Where the two half shells of a robot's tower meet, a trim piece must hide the seam and its screws on either side: 6,000 pieces a year. The skin is upright and round, with a radius of 219 mm at 400 above the floor, 210 at 520, 208 at 650 and 209 at 800. Six button heads, 7.6 wide and 2.2 high, lie on it 9 mm either side of the seam at heights of 600, 680 and 760. The shells offer four rubber grommets with a 3 mm bore, in a 3 mm wall, 9 mm either side of the seam at 478 and 778. Service staff pull the trim off by hand to reach the screws; guests' bags brush past it.

A hollow strip, 340 mm long and 36 wide with round ends, covers all six heads and all four grommets. It is moulded in ABS. It stands 4.8 mm proud of the skin with a 2 mm face, so there are 2.8 mm inside for heads of 2.2. The heads sit flat on a round skin, which takes some of that room and leaves over 0.3 mm. A strip 4.5 mm proud would leave less than 0.1 mm over them, and a moulding can be that much out.

The flanks lean by 15 degrees, so that the part leaves its mould. To a bag that brushes past, they are still a step at 75 degrees to the skin, and it could catch on a sharp edge there. So the edge round the face has a radius of 3 mm; the wall behind it stays 2 mm thick.

Four pegs hold it without visible screws. They are about 3.3 mm wide in the 3 mm bores, so the rubber grips them but lets go when the strip is pulled. They reach 4.5 mm below the skin, through the whole grommet wall, and their tips are chamfered to find the bores. Solid pegs, 3.4 mm thick at the root, would leave sink marks in a 2 mm face, so these are crosses of 1.2 mm ribs. The underside follows the tower's curve with 0.05 mm to spare.

Staff need something to pull at: fingers slip off the low, leaning flanks, and no nail gets into a gap of 0.05 mm. So the rim at its lower end has a notch for a nail, 15 mm wide and 2 mm high from the skin.

The model, in build123d:

```python
"""Side strip."""

import math
from build123d import *

WALL = 3
TOWER_PROFILE = [(250, 236), (244, 259), (232, 310), (219, 400), (210, 520), (208, 650), (209, 800), (211, 940)]
STRIP_Z, STRIP_LENGTH, STRIP_WIDTH, STRIP_RISE = 625, 340, 36, 4.8
EDGE_R = 3  # round the face, so that bags slide over it
NOTCH = (15, 2)  # width, and height from the skin
SEAM_SCREW_Y = 9
PEG_D, PEG_RIB = 3.4, 1.2
PEG_Z = (478, 778)
FRONT = -1


def tan(degrees):
    return math.tan(math.radians(degrees))


def pair(x, *rest):
    return [(-x, *rest), (x, *rest)]


def spun(profile, inset, side):
    """The solid of revolution that lies inset inside a profile."""
    points = [(-side * (r - inset), z) for r, z in profile]
    with BuildPart() as solid:
        with BuildSketch(Plane.YZ):
            with BuildLine():
                Spline(*points)
                Polyline(points[-1], (0, points[-1][1]), (0, points[0][1]), points[0])
            make_face()
        revolve(axis=Axis.Z)
    return solid.part


def tower_radius(z):
    curve = Edge.make_spline([Vector(r, h) for r, h in TOWER_PROFILE])
    return curve.find_intersection_points(Axis((0, z, 0), (1, 0, 0)))[0].X


def facing(point, way, x_dir=None):
    """The place whose z points along way."""
    return Plane(point, x_dir=x_dir or ((0, 1, 0) if way[0] else (1, 0, 0)), z_dir=way).location


def flanks(x, z, length, width, lean):
    """The leaning sides of an upright strip that is width wide at x."""
    with BuildPart() as body:
        for out in (-12, 17):
            with BuildSketch(Plane.YZ.offset(x + out)):
                with Locations((0, z)):
                    SlotCenterToCenter(length - width, width - 2 * out * tan(lean), rotation=90)
        loft(ruled=True)
    return body.part


def strip_flanks(inset):
    return flanks(208, STRIP_Z, STRIP_LENGTH - 2 * inset, STRIP_WIDTH - 2 * inset, 15)


PEG_AT = [facing((math.sqrt(tower_radius(z) ** 2 - y ** 2), y, z), (1, 0, 0)) for z in PEG_Z for y, in pair(SEAM_SCREW_Y)]


def strip_pegs():
    """Crosses of ribs, too thin to leave sink marks in the face."""
    with BuildPart() as rib:  # its root lies at z = 0
        with BuildSketch():
            Rectangle(PEG_D, PEG_RIB)
        extrude(amount=WALL + STRIP_RISE, taper=0.6)
        chamfer(rib.faces().sort_by(Axis.Z)[-1].edges().sort_by(SortBy.LENGTH)[:2], 0.6)
    peg = rib.part + Rot(0, 0, 90) * rib.part
    return [at * Pos(0, 0, STRIP_RISE - 1.5) * Rot(180, 0, 0) * peg for at in PEG_AT]


with BuildPart() as strip:
    add(strip_flanks(0) & spun(TOWER_PROFILE, -STRIP_RISE, FRONT))
    fillet(strip.faces().filter_by(GeomType.REVOLUTION).edges(), EDGE_R)
    add(strip_flanks(3) & spun(TOWER_PROFILE, 2 - STRIP_RISE, FRONT), mode=Mode.SUBTRACT)  # room for the seam's screw heads
    add(spun(TOWER_PROFILE, -0.05, FRONT), mode=Mode.SUBTRACT)
    add(flanks(214, STRIP_Z - STRIP_LENGTH / 2, 34, NOTCH[0], 2) & spun(TOWER_PROFILE, -NOTCH[1], FRONT), mode=Mode.SUBTRACT)  # a nail gets under the lower rim
    add(strip_pegs())

result = strip.part
```
